A running robot's foot is a bare metal plate, and this piece gives it the look of a shoe and keeps knocks off the ankle. Take the ankle axis as origin. The plate is 72 mm wide, reaches 112 mm ahead and 62 mm behind, and lies between 39 and 34 mm below the axis. It has three holes for small screws from below: one 82 mm ahead on the centreline, two 42 mm behind and 19 mm to each side.

The shank's end, 15 mm in radius and reaching about 20 mm to the leg's outside and 16 mm to its inside, dips in from above and swings 45 degrees one way and 30 the other. A 10 mm ankle pin goes in sideways on the axis, and a screw with a 13 mm head 42 mm ahead of it, at the same height. That screw holds the link that tilts the foot. Pin and screw both pass through a lug, 16 mm wide, that rises from the plate's middle and runs from 72 mm ahead to 44 mm behind. Landing forces pass through the plate, from a 6 mm rubber sole under it that is 78 mm wide and reaches 115 mm ahead and 65 mm behind. The same piece serves both feet, so we need 400 a year.

Kept clear of the landing load, an ABS shell is enough, about 2 mm thick at the sides and heel and 1.8 mm over the toe, and 400 identical pieces a year justify a mould. A lower edge that stood on the sole, level with the plate's underside, would take about 7% of a flat landing and more when the robot pushes off from its toe, so the shell ends 2 mm higher, 37 mm below the ankle axis. I keep it symmetrical, so one mould serves left and right.

The shell narrows all the way up, from 78 mm wide at the plate to 50 mm at the top, so it draws off its core without slides. The top opening is about 48 × 92 mm at its smallest and leaves some 4 mm beside the shank's outer face. It stops 4 mm below the ankle axis.

The pin and the link's screw need a way in from the side. Round notches in the upper rim give it, 13 and 16 mm in diameter, open at the top so that they too need no slides. Three bosses, 6 mm across with 2.3 mm pilot holes, stand on the plate and take tapping screws from below, so none of them shows from above.

The model, in FreeCAD:

```python
"""Shoe."""

import math

import FreeCAD as App
import Part
from FreeCAD import Vector

ANKLE_HEIGHT = 45
PILOT = 2.3
FOOT_LEVER = 42
ANKLE_EYE = 8
ANKLE_PIN = 10
SOLE = 6
FOOT_PLATE = 5
SHOE_WALL = 2
SHOE = [(-37, 39, -115, 65, 2.8), (-30, 38, -113, 64, 2.8), (-21, 36, -104, 60, 2.8), (-12, 32, -84, 51, 3), (-4, 25, -56, 38, 4)]  # z, half width, toe, heel, fullness; the lowest row stays 2 mm above the sole, out of the landing load
SHOE_SCREWS = [(0, -82), (-19, 42), (19, 42)]
LEAN, PIN_LEAN = [math.tan(math.radians(angle)) for angle in (1.5, 0.6)]  # draft of moulded walls and bosses
BOSS_REACH = 50
SEAM = -10  # y where the toe and heel halves of a section meet


def spline(points, start, end):
    """A smooth cubic edge through points at parameters 0, 1, 2..., with the given derivatives at its ends."""
    last = len(points) - 1
    first_pole, last_pole = points[0] + start * (1 / 3), points[-1] - end * (1 / 3)
    poles = [p * 12 for p in points[1:-1]]
    poles[0] = poles[0] - first_pole * 3
    poles[-1] = poles[-1] - last_pole * 3
    diagonal = [7.0] + [8.0] * (last - 3) + [7.0]
    for k in range(1, len(poles)):
        f = 2 / diagonal[k - 1]
        diagonal[k] -= 2 * f
        poles[k] = poles[k] - poles[k - 1] * f
    poles[-1] = poles[-1] * (1 / diagonal[-1])
    for k in reversed(range(len(poles) - 1)):
        poles[k] = (poles[k] - poles[k + 1] * 2) * (1 / diagonal[k])
    curve = Part.BSplineCurve()
    curve.buildFromPolesMultsKnots(
        [points[0], first_pole, *poles, last_pole, points[-1]],
        [4] + [1] * (last - 1) + [4],
        [float(k) for k in range(last + 1)],
        False,
        3,
    )
    return curve.toShape()


def section(z, half, toe, heel, n):
    """The level outline at z, widest at the seam. n: 2 an ellipse, 3 full, 6 nearly square."""
    edges = []
    for high in (heel - SEAM, toe - SEAM):
        turns = [k * math.pi / 400 for k in range(401)]
        rise = [abs(math.sin(t)) ** (2 / n) if 0 < k < 400 else 0 for k, t in enumerate(turns)]
        fine = [Vector(half * math.copysign(abs(math.cos(t)) ** (2 / n), math.cos(t)), SEAM + high * r, z) for t, r in zip(turns, rise)]
        run = [0]
        for a, b in zip(fine, fine[1:]):
            run.append(run[-1] + (b - a).Length)
        points, i = [fine[0]], 0
        for k in range(1, 12):
            s = run[-1] * k / 12
            while run[i + 1] <= s:
                i += 1
            points.append(fine[i] + (fine[i + 1] - fine[i]) * ((s - run[i]) / (run[i + 1] - run[i])))
        points.append(fine[-1])
        way = Vector(0, math.copysign(run[-1] / 12, high), 0)
        edges.append(spline(points, way, way * -1))
    return Part.Wire(edges)


def even(rows):
    """Rows at even steps, on curves that pass through the given ones and never overshoot them: a loft through uneven sections bulges."""
    steps = [math.hypot(b[0] - a[0], max(abs(v - u) for u, v in zip(a[1:4], b[1:4]))) for a, b in zip(rows, rows[1:])]
    rates = [[(v - u) / h for u, v in zip(a, b)] for a, b, h in zip(rows, rows[1:], steps)]
    slopes = [rates[0], *([2 * p * q / (p + q) if p * q > 0 else 0 for p, q in zip(a, b)] for a, b in zip(rates, rates[1:])), rates[-1]]
    out, count = [], 20
    for i in range(count):
        s, k = i * sum(steps) / (count - 1), 0
        while k < len(steps) - 1 and s > steps[k]:
            s, k = s - steps[k], k + 1
        t, h = s / steps[k], steps[k]
        out.append([(1 + 2 * t) * (1 - t) ** 2 * a + t * (1 - t) ** 2 * h * p + t * t * (3 - 2 * t) * b + t * t * (t - 1) * h * q for a, b, p, q in zip(rows[k], rows[k + 1], slopes[k], slopes[k + 1])])
    return out


def skin(rows, wall=0):
    """A smooth upright solid through rows (z, half width, toe, heel, fullness). With wall: the room inside it, open at the bottom."""
    if wall:
        inner = []
        for k, (z, half, toe, heel, n) in enumerate(rows):
            a, b = rows[max(k - 1, 0)], rows[min(k + 1, len(rows) - 1)]
            rise = b[0] - a[0]
            side = math.atan2(a[1] - b[1], rise)
            lean = (2 * side + math.atan2(b[2] - a[2], rise) + math.atan2(a[3] - b[3], rise)) / 4
            inset = wall * math.cos(lean)
            inner.append((z - wall * math.sin(lean), half - inset, toe + inset, heel - inset, n))
        inner[0] = (rows[0][0] - 0.5, *inner[0][1:])
        rows = inner
    return Part.makeLoft([section(*r) for r in even(rows)], True, False, False, 8)


def drafted(row, inset, start, end):
    """A slab that widens from start to end."""
    _, half, toe, heel, n = row
    half, toe, heel = half - inset, toe + inset, heel - inset
    more = 2 * LEAN * abs(end - start)
    u, v = more / (2 * half), more / (heel - toe)
    outline = section(start, half, toe, heel, n)
    wider = outline.transformGeometry(App.Matrix(
        1 + u, 0, 0, 0,
        0, 1 + v, 0, -v * (toe + heel) / 2,
        0, 0, 1, end - start,
        0, 0, 0, 1,
    ))
    return Part.makeLoft([outline, wider], True, True)


def boss(spot, hole, d, straight):
    """A cored screw boss, which runs up to the wall, to take out of the room inside a shell."""
    mouth = spot + Vector(0, 0, straight)
    up = Vector(0, 0, 1)
    post = Part.makeCone(d / 2, d / 2 + BOSS_REACH * PIN_LEAN, BOSS_REACH, spot, up)
    core = Part.makeCone(hole / 2, hole / 2 - (BOSS_REACH - straight) * PIN_LEAN, BOSS_REACH - straight, mouth, up)
    return post.cut(Part.makeCylinder(hole / 2, straight, spot, up)).cut(core)


top = SOLE + FOOT_PLATE - ANKLE_HEIGHT

outside = skin(SHOE)
# ways in for the pin and for the link's screw
outside = outside.cut(Part.makeCylinder((ANKLE_PIN + 3) / 2, 80, Vector(-40, 0, 0), Vector(1, 0, 0)))
outside = outside.cut(Part.makeCylinder(ANKLE_EYE, 80, Vector(-40, -FOOT_LEVER, 0), Vector(1, 0, 0)))

inside = skin(SHOE, SHOE_WALL)
for x, y in SHOE_SCREWS:
    inside = inside.cut(boss(Vector(x, y, top), PILOT, 6, 9))
inside = inside.fuse(drafted(SHOE[-1], SHOE_WALL / 2, 0, -8))

result = outside.cut(inside)
Part.show(result)
```
